Each drive wheel of an indoor robot moves up and down on a carriage. Two of these parts guide each carriage between a lower and an upper plate. We need 6,000 a year.

- Plates: facing sides 144 mm apart; the lower is 5 mm thick, the upper 3 mm. Each has a reamed 9.5 mm hole on the part's axis.
- The carriage runs on ball bushes of 12 mm bore, 14 mm up and down from its middle place.
- Worst load, near the middle: a side force of 80 N and a couple of 11 N m.
- A coil spring pushes up with 34 N, and up to 55 N at the top of the travel, against a loose washer of 13 mm bore. The washer's top must stay about 3 mm below the upper plate, also when that plate is off.
- Both plates must be removable.

Ball bushes need a hard, ground track, so the part starts as 12 mm hardened shafting. Taken as a beam resting on its ends, it sees at most 11 + 80 x 0.144 / 4 = 13.9 N m. With a section modulus of 170 mm³ that is 82 MPa.

Each end is turned down to a pilot of 9.45 mm, which places the rod in its reamed hole with 0.05 mm of play. The pilots are 2.5 mm long, shorter than the thinner plate, so a washer clamps the plate against the shoulder and not against the rod's end. M6 threads in both ends take the screws.

A groove, 10 mm in diameter and 1.3 mm wide, ends 2 mm below the upper shoulder. Its clip holds the spring's washer while the plate is off. There is hardly any bending so near the end, and the groove does not weaken the rod where it works.

CAD program (CadQuery, mm):

```python
"""Guide rod."""

import math
import cadquery as cq

CHASSIS_T = 5
CHASSIS_Z = 79
DECK_Z = 228
CHASSIS_TOP = CHASSIS_Z + CHASSIS_T
ROD_D = 12
ROD_SEAT_D, ROD_PILOT_PLAY, PILOT_L = 9.5, 0.05, 2.5  # each end stands in a reamed hole
CLIP, CLIP_GROOVE, CLIP_COLLAR = (10, 20, 1.2), 1.3, 2  # DIN 6799 size 10: the spring stays on its rod while the upper plate is off


def tan(angle):
    return math.tan(math.radians(angle))


PITCH = {2: 0.4, 3: 0.5, 4: 0.7, 5: 0.8, 6: 1, 8: 1.25, 10: 1.5}  # ISO metric coarse
CORE = {2: 1.6, 3: 2.5, 4: 3.3, 5: 4.2, 6: 5, 8: 6.8}  # tap drills
CHAMFER = 0.5


def tap_depths(d):
    """Length of thread and of full drilled hole in a blind tapped end."""
    return 2.5 * d, 2.5 * d + 3 * PITCH[d]


def tapped(d):
    """A blind tapped hole that goes down from z = 0."""
    thread, drilled = tap_depths(d)
    return (
        cq.Workplane("XZ")
        .polyline([(0, 0), (d / 2 + CHAMFER, 0), (d / 2, -CHAMFER), (d / 2, -thread), (CORE[d] / 2, -thread), (CORE[d] / 2, -drilled), (0, -drilled - CORE[d] / 2 / tan(59))])
        .close()
        .revolve(360, (0, 0), (0, 1))
    )


PILLAR_THREAD = 6
ROD_L, ROD_PILOT_D, ROD_LEAD_IN = DECK_Z - CHASSIS_TOP + 2 * PILOT_L, ROD_SEAT_D - ROD_PILOT_PLAY, 0.3

groove_top = ROD_L - PILOT_L - CLIP_COLLAR
groove = (
    cq.Workplane("XY", origin=(0, 0, groove_top - CLIP_GROOVE))
    .circle(ROD_D)
    .circle(CLIP[0] / 2)
    .extrude(CLIP_GROOVE)
)

rod = (
    cq.Workplane("XY")
    .circle(ROD_PILOT_D / 2)
    .extrude(ROD_L)
    .union(cq.Workplane("XY", origin=(0, 0, PILOT_L)).circle(ROD_D / 2).extrude(ROD_L - 2 * PILOT_L))
    .faces("<Z or >Z")
    .edges()
    .chamfer(CHAMFER)
    .edges("%CIRCLE")
    .edges(cq.selectors.RadiusNthSelector(-1))
    .chamfer(ROD_LEAD_IN)
    .cut(tapped(PILLAR_THREAD).translate((0, 0, ROD_L)))
    .cut(tapped(PILLAR_THREAD).rotate((0, 0, 0), (1, 0, 0), 180))
    .cut(groove)
)

result = rod
```
